We need the piece that ties the right column of a benchtop engraver to its base beam. Datum: the base beam's lower edge, below the column's middle; x to the rear, y up. The beam's side face is 22 high and runs from x −460 to 200. It has M5 threads at x −200, −140, −80, 100 and 160, y 11, and takes 4 mm dowels at x −170 and 130.

The column, 90 wide, lies against your outer face. Its M5 screws come in from outside at x ±35, y 36 and 118, and two 4 mm dowels stand 6 proud at x ±35, y 77. One more M5 goes from inside through you and the column at x 0, y 94. The table passes 5 mm from your inner face. Take 90 N in any horizontal direction, 300 mm above the beam. 100 a year, indoors, with coolant spray.

The load makes 90 × 0.3 = 27 N m at the base. Fore and aft, the five base screws spread that over 360 mm. Sideways the plate bends just above the beam. Counting only the 90 mm under the column, 12 mm of thickness gives 27,000 ÷ 2,160 = 12.5 MPa, low for 6061-T6.

At 100 a year the outline is laser cut and the holes are drilled and reamed afterwards. It is 428 long and 134 high at the column, and slopes down to 28 in front and 22 behind, where only the base screws and dowels need metal. Those screws are counterbored from outside; the column's screws find threads in the plate. The inner screw is countersunk, so nothing stands out towards the table.

The base dowels are pressed into the plate. For the column's two dowels there is one reamed hole and one slot that points at it, so a small error in their distance can't bind them. The slot is blind, 7.5 deep, so it is milled when the holes are drilled. Powder coat keeps off the spray, with the joints masked.

The part in FreeCAD (millimetres):

```python
"""Right side plate."""

import FreeCAD as App
import Part
from FreeCAD import Vector
import math

CLEARANCE = {3: 3.4, 4: 4.5, 5: 5.5, 6: 6.6, 8: 9}
COUNTERBORE = {3: (6, 3.2), 4: (8, 4.5), 5: (9.5, 5.5), 6: (11, 6.5)}
COUNTERSINK = 2.24  # times the screw's diameter, ISO 10642
DOWEL_D = 4
DOWEL_PRESS = 3.97
DOWEL_DEPTH = 7.5
DOWEL_SLOT_L, DOWEL_SLOT_W, DOWEL_SLOT_R = 7, 4.02, 1.9  # of two dowels, one locates in a hole; the other, in a slot that points at it, only sets the angle
PROFILE_W, PROFILE_T = 90, 22
WEB = 35
FOOT_H = 6
BASE_L = 660
BASE_Z = FOOT_H + PROFILE_T
SIDE_T, SIDE_FRONT, SIDE_TOE, SIDE_SHOULDER, SIDE_H = 12, 232, 28, 76, 134
SIDE_SCREWS_Y, SIDE_DOWELS_Y = (260, 320, 380, 560, 620), (290, 590)
BRIDGE_Y = 415
COLUMN_Y = BRIDGE_Y + PROFILE_W / 2
COLUMN_SCREWS_Z = (64, 146)
COLUMN_DOWELS_Z = 105
TIE_LOW_Z = 122
SCREW = 5


def drill(spots, diameter, depth):
    """Cutters for like holes, from the top face z = 0 down."""
    return [Part.makeCylinder(diameter / 2, depth, Vector(u, v, -depth)) for u, v in spots]


def grid(across, along):
    return [(u, v) for u in across for v in along]


def pair(half, about=0):
    return (about - half, about + half)


def box_corners(u0, u1, v0, v1, radius):
    return [(u0, v0, radius), (u1, v0, radius), (u1, v1, radius), (u0, v1, radius)]


def dowel_slot(u, v):
    return box_corners(*pair(DOWEL_SLOT_L / 2, u), *pair(DOWEL_SLOT_W / 2, v), DOWEL_SLOT_R)


def plate(corners, thickness):
    """A flat piece whose top face is z = 0, from corners (u, v, radius), given anticlockwise."""
    points = [Vector(u, v, -thickness) for u, v, radius in corners]
    arcs = []
    for i, corner in enumerate(corners):
        point, radius = points[i], corner[2]
        back = (points[i - 1] - point).normalize()
        ahead = (points[(i + 1) % len(points)] - point).normalize()
        half = back.getAngle(ahead) / 2
        inward = (back + ahead).normalize()
        reach = radius / math.tan(half)
        arcs.append((point + back * reach,
                     point + inward * (radius / math.sin(half) - radius),
                     point + ahead * reach))
    edges = []
    for i, arc in enumerate(arcs):
        edges.append(Part.LineSegment(arcs[i - 1][2], arc[0]).toShape())
        edges.append(Part.Arc(*arc).toShape())
    return Part.Face(Part.Wire(edges)).extrude(Vector(0, 0, thickness))


EDGE, FACE = PROFILE_W / 2, PROFILE_T / 2

SIDE_PLATE = [(SIDE_FRONT - COLUMN_Y, 0, 1), (BASE_L - COLUMN_Y, 0, 1), (BASE_L - COLUMN_Y, PROFILE_T, 1), (EDGE, SIDE_SHOULDER, 2), (EDGE, SIDE_H, 1),
              (-EDGE, SIDE_H, 1), (-EDGE, SIDE_SHOULDER, 2), (SIDE_FRONT - COLUMN_Y, SIDE_TOE, 1)]
COLUMN_DOWEL_SLOT = dowel_slot(WEB, COLUMN_DOWELS_Z - BASE_Z)  # under the column

# base
base = grid([y - COLUMN_Y for y in SIDE_SCREWS_Y], [FACE])
cutters = drill(base, CLEARANCE[SCREW], SIDE_T)
cutters += drill(base, *COUNTERBORE[SCREW])

# column
cutters += drill(grid(pair(WEB), [z - BASE_Z for z in COLUMN_SCREWS_Z]), SCREW, SIDE_T)

# tie, countersunk in the underside
tie = (0, TIE_LOW_Z - BASE_Z)
sink_r, clear_r = COUNTERSINK * SCREW / 2, CLEARANCE[SCREW] / 2
cutters += drill([tie], CLEARANCE[SCREW], SIDE_T)
cutters.append(Part.makeCone(sink_r, clear_r, sink_r - clear_r, Vector(*tie, -SIDE_T)))

# base dowels
cutters += drill(grid([y - COLUMN_Y for y in SIDE_DOWELS_Y], [FACE]), DOWEL_PRESS, SIDE_T)

# column dowel
cutters += drill([(-WEB, COLUMN_DOWELS_Z - BASE_Z)], DOWEL_D, DOWEL_DEPTH)
cutters.append(plate(COLUMN_DOWEL_SLOT, DOWEL_DEPTH))

part = plate(SIDE_PLATE, SIDE_T)
for cutter in cutters:
    part = part.cut(cutter)

result = part.removeSplitter()
Part.show(result)
```
